This gear passes a servo's torque to the output gear, at the most heavily loaded mesh of the train. Heights count from the underside of its wheel, in mm.
- It turns on a fixed, hardened 3 mm pin, greased, at up to 167 rpm.
- Driving pinion: hardened steel, 13.5 away, 11 teeth, module 0.5, 20°, shifted +0.35, from −0.5 to 3.2. The ratio is 43:11.
- Output gear: hardened steel, 15.6 away, 40 teeth, module 0.6, 20°, shifted −0.35, from −6.5 to −0.5. The ratio is 40:12.
- The output shaft, Ø8.7, passes beside the wheel on the output gear's axis.
- On the pin there is room from −7.0, where another gear's collar ends, to 3.6, where a brass bush starts.
- At stall the output gear takes 2.95 N m, and the pin then carries 333 N.
- 20,000 a year.

At stall, 2.95 N m on the output gear's 12 mm pitch radius is 246 N on the teeth, so this has to be hardened steel. The pinion runs right up to the wheel's face, where a hob couldn't run out. Two cut parts would need a press joint for the full torque. I therefore have wheel and pinion injection moulded together in 42CrMo4 and hardened through.

The wheel has 43 teeth on a 3.2 mm face and measures 22.2 mm over them, which leaves just under 0.2 mm to the output shaft. The pinion is 6.8 mm long and overlaps the 6 mm output gear at both ends.

The bore is ground after hardening, with the gear held by its teeth, so that teeth and bore run true. At 3.02 mm it has 0.02 mm of play. Over its 10.4 mm length 333 N makes 11 MPa, low enough for greased steel at this speed. A 0.2 mm collar at each end takes the thrust.

The model, in CadQuery:

```python
"""Third wheel."""

import math
import cadquery as cq


class Stage:
    def __init__(self, module, pinion, wheel, face, backlash):
        self.module = module
        self.pinion = pinion
        self.wheel = wheel
        self.face = face
        self.backlash = backlash


THIRD, FINAL = Stage(0.5, 11, 43, 3.2, 0.02), Stage(0.6, 12, 40, 6, 0.02)
PRESSURE_ANGLE = 20
SHIFT, ROOT_R = 0.35, 0.3  # in modules; pinions are shifted out and wheels in
PIN_PLAY = 0.02
COLLAR = 0.2
COLLAR_D = 4.2
THIRD_PINION_L = 6.8
CENTRE_PIN_D = 3


def level(z):
    return cq.Workplane("XY", origin=(0, 0, z))


def tip_diameter(module, count, shift):
    return module * (count + 2 + 2 * shift)


def polar(radius, angle):
    return radius * math.cos(angle), radius * math.sin(angle)


def gear_plan(z, module, count, shift, backlash, turn=0):
    """Involute teeth, one of them on +X, or turned from it by an angle in radians."""
    angle = math.radians(PRESSURE_ANGLE)
    base = module * count / 2 * math.cos(angle)
    tip = tip_diameter(module, count, shift) / 2
    root = module * (count - 2.5 + 2 * shift) / 2
    middle = (base + tip) / 2

    def half(radius):
        roll = math.acos(min(base / radius, 1))
        return (math.pi / 2 + 2 * shift * math.tan(angle) - backlash / module) / count + math.tan(angle) - angle - math.tan(roll) + roll

    # the root fillets run from the radial foot of each flank to the root circle
    root_r = ROOT_R * module
    fillet_top = math.sqrt(root * (root + 2 * root_r))
    spread = half(base) + math.asin(root_r / (root + root_r))
    pitch = 2 * math.pi / count

    plan = level(z).moveTo(*polar(fillet_top, turn - half(base)))
    for i in range(count):
        a = turn + i * pitch
        plan = (
            plan.lineTo(*polar(base, a - half(base)))
            .threePointArc(polar(middle, a - half(middle)), polar(tip, a - half(tip)))
            .threePointArc(polar(tip, a), polar(tip, a + half(tip)))
            .threePointArc(polar(middle, a + half(middle)), polar(base, a + half(base)))
            .lineTo(*polar(fillet_top, a + half(base)))
            .tangentArcPoint(polar(root, a + spread), relative=False)
            .threePointArc(polar(root, a + pitch / 2), polar(root, a + pitch - spread))
            .tangentArcPoint(polar(fillet_top, a + pitch - half(base)), relative=False)
        )
    return plan.close()


def wheel_plan(z, stage):
    return gear_plan(z, stage.module, stage.wheel, -SHIFT, stage.backlash)


def pinion_plan(z, stage):
    """A tooth gap lies on +X."""
    return gear_plan(z, stage.module, stage.pinion, SHIFT, stage.backlash, math.pi / stage.pinion)


def third_blank():
    """Wheel and pinion, without the bore, drawn upside down: the wheel's top face is at z = 0, its underside at z = 3.2, and the pinion points up."""
    wheel = wheel_plan(0, THIRD).extrude(THIRD.face)
    pinion = pinion_plan(THIRD.face, FINAL).extrude(THIRD_PINION_L)
    collar = level(-COLLAR).circle(COLLAR_D / 2).extrude(THIRD.face + THIRD_PINION_L + 2 * COLLAR)
    return wheel.union(pinion).union(collar)


result = third_blank().faces(">Z").workplane(origin=(0, 0, 0)).hole(CENTRE_PIN_D + PIN_PLAY)
```
